- Short crank that guides one end of a clamp's link bar in parallel with the hand lever at the other end.
- Datum: its pivot axis, y up.
- Pivot: 8 mm stud in a bought bush, 8 × 10 × 12 mm. The space along the stud is 12.8 mm, shared with a wave washer that presses into 0.8 mm.
- Crank pin: 6 mm, 12 mm from the pivot. It swings from 59° before straight down to 3° past it.
- The bar's ear on that pin is 6 mm thick, has a radius of 6.5 mm and lies in the middle of the arm's width.
- Shut, the bar pushes the pin toward the pivot with 3,570 N.
- Mass counts.
- One a head, 200 a year.

The ear comes within 5.5 mm of the pivot's centre, closer than the edge of any normal fork. So the 6.2 mm slot runs right past the pivot and stops 4 mm above it. That leaves two cheeks of 2.9 mm, joined only above the slot, and the arm carries on to 14 mm above the pivot to give them a solid bridge, 9 mm high over the pivot's bore.

The arm is milled from 7075, faced to 12 mm. Each cheek takes half the load: 1,785/(2.9 × 6) = 103 MPa under the pin, which this alloy bears easily. Round the holes the outline has a radius of 8.5 mm.

Both holes are reamed before the slot is cut, so that they stay in line through the two cheeks. The pin is pressed into one cheek and the bush into the pivot bore.

The part in CadQuery (millimetres):

```python
"""Idle arm."""

import math
import cadquery as cq


def polar(radius, angle, origin=(0, 0)):
    return (origin[0] + radius * math.cos(math.radians(angle)), origin[1] + radius * math.sin(math.radians(angle)))


BUSH_WALL = 1
LEAD_IN = 0.3  # chamfer at the mouth of each fit
ROCKER_T = 12
FORK_W = 6.2
FORK_FLOOR = 4
CRANK = 12
CRANK_OPEN = 59
CRANK_BOSS_R = 8.5
PIVOT_D = 8
PIN_D = 6
CRANK_ANGLE = 270 - CRANK_OPEN
CRANK_PIN = polar(CRANK, CRANK_ANGLE)

# where the arm's upper flank meets the side of the block
CRANK_NECK = (-CRANK_BOSS_R, CRANK_BOSS_R / math.tan(math.radians((CRANK_ANGLE - 90) / 2)))


def crank_cuts(arm, forked):
    """Pivot, pin and the fork that takes the link bar's ear; both holes are reamed before the fork is cut."""
    pivot_d = PIVOT_D + 2 * BUSH_WALL
    arm = (
        arm.faces(">Z")
        .workplane(origin=(0, 0, ROCKER_T))
        .pushPoints([(0, 0)])
        .cskHole(pivot_d, pivot_d + 2 * LEAD_IN, 90)
        .pushPoints([CRANK_PIN])
        .cskHole(PIN_D, PIN_D + 2 * LEAD_IN, 90)
    )
    if forked:
        fork = (
            cq.Workplane("XY")
            .box(6 * CRANK, 3 * CRANK + FORK_FLOOR, FORK_W)
            .translate((0, (FORK_FLOOR - 3 * CRANK) / 2, ROCKER_T / 2))
        )
        arm = arm.cut(fork)
    return arm


def make_idle_arm(forked=True):
    arm = (
        cq.Workplane("XY")
        .moveTo(CRANK_BOSS_R, 0)
        .lineTo(CRANK_BOSS_R, 14)
        .lineTo(-CRANK_BOSS_R, 14)
        .lineTo(*CRANK_NECK)
        .lineTo(*polar(CRANK_BOSS_R, CRANK_ANGLE - 90, CRANK_PIN))
        .threePointArc(
            polar(CRANK_BOSS_R, CRANK_ANGLE, CRANK_PIN),
            polar(CRANK_BOSS_R, CRANK_ANGLE + 90, CRANK_PIN),
        )
        .lineTo(*polar(CRANK_BOSS_R, CRANK_ANGLE + 90))
        .threePointArc(polar(CRANK_BOSS_R, (CRANK_ANGLE + 90 + 360) / 2), (CRANK_BOSS_R, 0))
        .close()
        .extrude(ROCKER_T)
    )
    arm = arm.edges("|Z").edges(">Y").fillet(4)
    arm = arm.edges("|Z").edges(cq.selectors.NearestToPointSelector((*CRANK_NECK, ROCKER_T / 2))).fillet(5.5)
    return crank_cuts(arm, forked)


result = make_idle_arm()
```
